We need a removable closure for the front of a tractor's frame, above its fixed front plate. It also carries the forward-looking safety radar.

Heights are from the ground and widths from the centreline. The frame walls' inner faces are 588 mm apart. Each wall has two 6.6 mm holes, 35 mm behind its front edge, at heights 640 and 770, reached from outside. The fixed plate below ends at 597, with its face 6 mm behind the walls' front edges.

With this part and the plastic hood ahead of it off, an 80 kg battery, 516 wide and standing from 600 to 830, must slide out forward. Leads run down the inside of both walls behind this part, and reach about 30 mm in from each. The radar weighs 0.2 kg and measures 70 wide, 56 high and 24 deep. Its middle sits at 812 on the centreline, its M6 screws are 88 apart, and two 14 mm plugs, 32 apart, point rearward.

Expect road spray and vibration. Thirty a year.

A flat sheet would need brackets on the walls, and those are more pieces to make and weld. This plate brings its own fixing: 3 mm mild steel, laser-cut, with a 46 mm flange bent back at each side. Pressed-in M6 nuts in the flanges take screws from outside the walls, so nobody has to reach behind the plate. Once it is off, the leads down the walls leave about 528 mm for the 516 mm battery.

It spans 599 to 850, leaving a 2 mm gap above the fixed plate and covering the radar's top edge at 840. Two more pressed-in nuts, 88 mm apart, hold the radar. Two 18 mm holes pass its 14 mm plugs, so the leads stay behind the steel. The side flanges alone don't keep the radar's aim steady. Between them, 586 mm of flat sheet, free at top and bottom, bends at some 20 to 45 Hz, which the wheel motors cross on their way to 3500 rpm (58 Hz). So the plate has a 25 mm flange bent back along its top and bottom edges too, ending 240 mm from the centreline to clear the leads. The two raise the section's second moment of area from 565 to about 23,000 mm4; even with 53 mm left flat at each end, that lifts it above 70 Hz. A 4 mm slot beside each end of these flanges keeps the sheet from tearing as it is bent. The nuts are pressed into bare steel, and their threads are plugged while the sheet is powder-coated; coat in the 8.7 mm holes would keep them out.

The plate is 586 mm wide over its flanges. At 588 mm, exactly the space between the walls, it would jam with coat on both. The screws draw the flanges out to the walls.

The part in FreeCAD (millimetres):

```python
"""Nose plate.

x runs rearward from midway between the axles, so the walls' front edges lie at x = -900; z = 0 is the ground.
"""

import FreeCAD as App
import Part
from FreeCAD import Vector

UP = Vector(0, 0, 1)
AFT = Vector(1, 0, 0)
ACROSS = Vector(0, 1, 0)
SIDES = (-1, 1)
CLINCH_HOLE = 8.7  # for M6 clinch nuts
FRAME_HALF = 300
FRAME_T = 6
INSIDE = FRAME_HALF - FRAME_T
FRONT_X = -900
FRONT_FACE = FRONT_X + 6
FRONT_TOP = 597
NOSE_Z, NOSE_SCREWS = (FRONT_TOP + 2, 850), [(-865, z) for z in (640, 770)]  # with hood and nose plate off, the buffer battery slides out forward
NOSE_PLAY = 1  # on each side, so that the coated plate goes in between the coated walls
NOSE_HALF = INSIDE - NOSE_PLAY
NOSE_FLANGE = 46
NOSE_EDGE, NOSE_EDGE_HALF, RELIEF_W = 25, 240, 4  # flanges along top and bottom steady the radar: depth, half length (clear of the leads), and the slot beside each end
NOSE_RADAR_Z = 812
RADAR_EAR = 44
RADAR_PLUG = 16
RADAR_WAY = 18
SHEET_T, SHEET_BEND = 3, 3


def drill(shape, places, way, d, depth):
    """Cuts a row of equal holes into the shape."""
    return shape.cut([Part.makeCylinder(d / 2, depth + 0.5, p - way * 0.5, way) for p in places])


def block(xs, ys, zs, r=0, along=UP):
    """A box between those coordinates, with the front edges along one axis rounded."""
    box = Part.makeBox(xs[1] - xs[0], ys[1] - ys[0], zs[1] - zs[0], Vector(xs[0], ys[0], zs[0]))
    if not r:
        return box
    edges = [
        e for e in box.Edges
        if abs(e.CenterOfMass.x - xs[0]) < 1e-6
        and e.tangentAt(e.FirstParameter).cross(along).Length < 1e-6
    ]
    return box.makeFillet(r, edges)


def both(size):
    return (-size, size)


# An upright sheet between the walls, with its sides bent aft as flanges
outer = block((FRONT_FACE, FRONT_FACE + NOSE_FLANGE), both(NOSE_HALF), NOSE_Z, SHEET_BEND + SHEET_T, UP)
inner = block(
    (FRONT_FACE + SHEET_T, FRONT_FACE + NOSE_FLANGE + 1),
    both(NOSE_HALF - SHEET_T),
    (NOSE_Z[0] - 1, NOSE_Z[1] + 1),
    SHEET_BEND,
    UP,
)
part = outer.cut(inner)
for s in SIDES:
    part = drill(part, [Vector(x, s * NOSE_HALF, z) for x, z in NOSE_SCREWS], Vector(0, -s, 0), CLINCH_HOLE, 5)

bend = SHEET_T + SHEET_BEND + 1
for z in NOSE_Z:
    part = part.cut(block((FRONT_FACE - 1, FRONT_FACE + SHEET_T + 1), both(NOSE_EDGE_HALF + RELIEF_W), (z - bend, z + bend)))  # makes room for the bend and its slots

# The middle of the sheet, with the flanges along top and bottom
outer = block((FRONT_FACE, FRONT_FACE + NOSE_EDGE), both(NOSE_EDGE_HALF), NOSE_Z, SHEET_BEND + SHEET_T, ACROSS)
inner = block(
    (FRONT_FACE + SHEET_T, FRONT_FACE + NOSE_EDGE + 1),
    both(NOSE_EDGE_HALF + 1),
    (NOSE_Z[0] + SHEET_T, NOSE_Z[1] - SHEET_T),
    SHEET_BEND,
    ACROSS,
)
part = part.fuse(outer.cut(inner)).removeSplitter()

for reach, d in ((RADAR_EAR, CLINCH_HOLE), (RADAR_PLUG, RADAR_WAY)):
    part = drill(part, [Vector(FRONT_FACE, y, NOSE_RADAR_Z) for y in both(reach)], AFT, d, 5)

result = part
Part.show(result)
```
